The operator of a portable drill feeds the cutter by turning this hub, which carries three handles and drives a shaft pressed into it. Measured from the inner face, which runs 1 mm off the drill's column, the shaft is 15.04 mm in diameter and fills 30 mm of length; the handles have M12 threads, stand 120 degrees apart and lean 20 degrees outward, their axes meeting the hub's axis at 12 mm, and their tips are screwed tight against the shaft. One hand may put 250 N on a handle at 128 mm radius, which is 32 N m; we need 3,000 a year, for use outdoors with oily gloves.

The 32 N m has to pass from the handles to the shaft without slip. A 15 mm bore on the 15.04 mm shaft gives about 200 N/mm² of pressure, as the steel round the bore yields a little. Over 30 mm of length, at a friction of 0.1, that holds some 210 N m before the handle holes take their share of the surface, so no key is needed here.

The hub is turned from free-cutting steel 11SMnPb30, as it is mostly turning, drilling and tapping, and zinc plated against rust. It is 51 mm across with a 10 mm rim. Beyond the rim the outside tapers at 20 degrees, so each handle hole starts square to the surface and the drill doesn't wander. Each handle gets about 13.5 mm of M12 thread between the shaft and that face. The bore is chamfered 0.5 mm to lead the shaft in.

The model, in FreeCAD:

```python
"""Hub."""

from math import cos, radians, sin, tan

import FreeCAD as App
import Part
from FreeCAD import Vector

EDGE = 0.5
HUB_D = 51
HUB_L = 30
HUB_RIM = 10
HUB_BORE = 15
SPLAY = 20
HANDLE_ANGLES = (80, 200, 320)
HANDLE_ROOT = 12
HANDLE_D = 12

HUB = [(HUB_D / 2 - 1, 0), (HUB_D / 2, 1), (HUB_D / 2, HUB_RIM), (HUB_D / 2 - (HUB_L - HUB_RIM) * tan(radians(SPLAY)), HUB_L)]

profile = [
    (HUB_BORE / 2, EDGE),
    (HUB_BORE / 2 + EDGE, 0),
    *HUB,
    (HUB_BORE / 2 + EDGE, HUB_L),
    (HUB_BORE / 2, HUB_L - EDGE),
]
points = [Vector(x, 0, z) for x, z in profile]
hub = Part.Face(Part.makePolygon(points + points[:1])).revolve(Vector(0, 0, 0), Vector(0, 0, 1), 360)

handle = Part.makeCylinder(
    HANDLE_D / 2,
    HUB_D,
    Vector(0, 0, HANDLE_ROOT),
    Vector(cos(radians(SPLAY)), 0, sin(radians(SPLAY))),
)
for angle in HANDLE_ANGLES:
    hub = hub.cut(handle.rotated(Vector(0, 0, 0), Vector(0, 0, 1), angle))

result = hub
Part.show(result)
```
